Cables climb the outside of the left front post of a vineyard machine, where shoots and trellis posts brush past. They need a guard that also carries their fittings. Datum: the post's front outer edge, with heights from the ground.

- The post is 30 mm wide and 60 deep, from 380 to 940 mm. A crossbeam lies under it from 340 to 380, flush at the front and outer side.
- A junction box, 78 mm wide, sits on the front, centred 27 mm outboard at a height of 592. It has two M6 screws 70 mm above and below its centre, and cables enter its back.
- A clamp for two 16 mm conduits, 27 mm thick, is held by one M8 bolt 40 mm behind the post's front at a height of 900.
- Cables arrive from behind, low down.
- Nothing may stand more than 100 mm outboard of the post.
- Yearly need: 20.

Front and outer side are where shoots strike, so the guard is an L: one S235 sheet, 2.5 mm thick, laser-cut with a single fold. It stays open toward the post and the rear, so the cables can be laid in sideways.

The front face is 95 mm wide. It laps the post by 20 mm for welding and reaches 75 mm outboard, which covers the junction box's outer edge at 66 mm. The outer flange runs back past the post's rear face and holds the conduit clamp on its inside, through a 9 mm hole.

It is 605 mm high, from 330 to 935 mm, so its foot also reaches the crossbeam and can be welded there. A slot of 100 × 36 mm between the box's two screw holes lets the box's cables through at once. The guard is coated with the rack.

The model, in CadQuery:

```python
"""Column."""

import cadquery as cq

CLEAR = {3: 3.4, 4: 4.5, 5: 5.5, 6: 6.6, 8: 9, 10: 11, 12: 13, 16: 17}  # clearance holes, ISO 273
FRONT_Y = -60
POST = (30, 60, 2)
POST_FRONT = FRONT_Y - POST[1] / 2
COLUMN_T, COLUMN_X, COLUMN_W, COLUMN_Z, COLUMN_H = 2.5, -420, 95, 330, 605
JUNCTION_X, JUNCTION_Z, JUNCTION_SCREWS = -372, 592, (-70, 70)
CONDUIT_CLAMP_AT = (-50, 900)


def make_column():
    """Guards the cables on their way up the left post. The origin lies 75 outboard of the post's front outer edge and 330 above the ground; x points inboard, y up and z forward."""
    flange_end = -COLUMN_T - (POST[1] + 10)
    junction = cq.Workplane("XY", origin=(JUNCTION_X - COLUMN_X, JUNCTION_Z - COLUMN_Z, COLUMN_T))
    clamp = cq.Workplane("YZ", origin=(COLUMN_T, CONDUIT_CLAMP_AT[1] - COLUMN_Z, POST_FRONT - CONDUIT_CLAMP_AT[0]))
    return (
        cq.Workplane("XZ")
        .moveTo(COLUMN_W, 0)
        .lineTo(COLUMN_W, COLUMN_T)
        .lineTo(2 * COLUMN_T, COLUMN_T)
        .tangentArcPoint((0, -COLUMN_T), relative=False)
        .lineTo(0, flange_end)
        .lineTo(COLUMN_T, flange_end)
        .lineTo(COLUMN_T, -COLUMN_T)
        .tangentArcPoint((2 * COLUMN_T, 0), relative=False)
        .close()
        .extrude(-COLUMN_H)
        .edges("|Z and >X")
        .fillet(4)
        .copyWorkplane(junction)
        .pushPoints([(0, z) for z in JUNCTION_SCREWS])
        .hole(CLEAR[6], COLUMN_T)
        .copyWorkplane(junction)
        .pushPoints([(0, 0)])
        .slot2D(100, 36, 90)
        .cutBlind(-COLUMN_T)  # into the junction box
        .copyWorkplane(clamp)
        .pushPoints([(0, 0)])
        .hole(CLEAR[8], COLUMN_T)  # for the conduits' clamp
    )


result = make_column()
```
